An electric cylinder hangs from this plate, which lies on a machine table. The datum is its underside, on the rod's axis.

- Table: M6 screws from below at x ±77, y ±25.5.
- Barrel, below: 63 square, bore 50, M5 threads on a 52 square for M5 x 16. Keep its front and back switch slots open at x ±17, 7 wide and 5 deep.
- Ball bushes at x ±57: body 28, flange 37 square x 6, four M4 on a 38 circle, flush on top.
- Rod bush: 28 x 11.5 long, flange 35 x 1.5 at its lower end, flush with the face 4.5 below the datum that a 42 x 30 buffer strikes.
- Wiper: 33 x 4, above the rod bush.

A moving plate can come down to 22 mm above the datum. Thrust is 4 kN both ways. 600 a year.

Rod and shafts bind unless their three seats are parallel and correctly spaced, so I bore them in one set-up with the barrel's spigot. The plate is milled from 6061-T6, anodised with the seats masked.

It is 166 x 63 x 12 mm. If it rests only at its screws, the moment at the bush pocket's edge is 2,000 N x 38.7 mm = 77 N m. On about 760 mm³ that gives 100 MPa, well below yield.

The 49.97 mm spigot is 4.5 mm long and recessed 1.5 for the rod bush's flange, so the buffer meets one flat face. The wiper's seat is 5 mm deep. That leaves exactly 11.5 mm for the rod bush and sets the wiper 1 mm below the top. The ball bushes' flanges sink into pockets 6 mm deep.

Four notches, 7.5 wide and 7 deep, let switches slide into the barrel's front and back slots.

The model, in CadQuery:

```python
"""Guide plate."""

import math

import cadquery as cq

SLIP = 0.03  # play of spigots and close seats
CLEAR = {3: 3.4, 4: 4.5, 5: 5.5, 8: 9, 16: 17}  # clearance holes
BARREL_SQ = 63
T_AT = 17
TIE_SQ, TIE_BORE, TIE_SINK = 52, 9, 6  # four M5 into the barrel
BORE = 50
PLATE_R, PLATE_CHAMFER = 3, 0.5
GUIDE_L, GUIDE_T, MOUNT_X, MOUNT_Y = 166, 12, 154, 51
NOTCH_W, NOTCH_DEEP = 7.5, 7
NOTCH_R = 2  # the cutter's radius
WIPER_D, WIPER_SEAT = 33, 5
GUIDE_SPIGOT = 4.5
ROD_BUSH_D = 28
ROD_BUSH_WALL = 1.5
ROD_BUSH_RECESS = 35.5
BUSH_D = 28
BUSH_T = 6
BUSH_PCD = 38
BUSH_POCKET, BUSH_POCKET_R = 37.4, 3.5
SHAFT_X = 57

SHAFTS = [(-SHAFT_X, 0), (SHAFT_X, 0)]
BUSH_AT = BUSH_PCD / 2 * math.sqrt(0.5)
BUSH_HOLES = [(sx + x, y) for sx, _ in SHAFTS for x in (-BUSH_AT, BUSH_AT) for y in (-BUSH_AT, BUSH_AT)]

plate = (
    cq.Workplane("XY")
    .box(GUIDE_L, BARREL_SQ, GUIDE_T, centered=(True, True, False))
    .edges("|Z")
    .fillet(PLATE_R)
    .faces("|Z")
    .edges()
    .chamfer(PLATE_CHAMFER)
)

# the notches let switches slide into the barrel's slots
notches = (
    cq.Workplane("XY")
    .rarray(2 * T_AT, BARREL_SQ, 2, 2)
    .rect(NOTCH_W, 2 * NOTCH_DEEP)
    .extrude(GUIDE_T)
    .edges("|Z")
    .fillet(NOTCH_R)
)
spigot = cq.Workplane("XY").circle((BORE - SLIP) / 2).extrude(-GUIDE_SPIGOT)

# the rod bush's flange stops here, flush with the spigot
flange_z = ROD_BUSH_WALL - GUIDE_SPIGOT
rod_bush_seat = (
    cq.Workplane("XZ")
    .polyline(
        [
            (0, -GUIDE_SPIGOT),
            (ROD_BUSH_RECESS / 2, -GUIDE_SPIGOT),
            (ROD_BUSH_RECESS / 2, flange_z),
            (ROD_BUSH_D / 2 + ROD_BUSH_WALL, flange_z),
            (ROD_BUSH_D / 2, flange_z + ROD_BUSH_WALL),
            (ROD_BUSH_D / 2, GUIDE_T),
            (0, GUIDE_T),
        ]
    )
    .close()
    .revolve(360, (0, 0), (0, 1))
)

bush_pockets = (
    cq.Workplane("XY", origin=(0, 0, GUIDE_T))
    .pushPoints(SHAFTS)
    .rect(BUSH_POCKET, BUSH_POCKET)
    .extrude(-BUSH_T)
    .edges("|Z")
    .fillet(BUSH_POCKET_R)
)

plate = plate.cut(notches).union(spigot).cut(rod_bush_seat).cut(bush_pockets)

plate = (
    plate.faces(">Z")
    .workplane(origin=(0, 0, GUIDE_T))
    .hole(WIPER_D, WIPER_SEAT)
    .pushPoints(SHAFTS)
    .hole(BUSH_D)  # H7 seat for LM16
    .pushPoints(BUSH_HOLES)
    .hole(4)
    .rarray(TIE_SQ, TIE_SQ, 2, 2)
    .cboreHole(CLEAR[5], TIE_BORE, TIE_SINK)
    .rarray(MOUNT_X, MOUNT_Y, 2, 2)
    .hole(6)  # M6, to the machine
)

result = plate
```
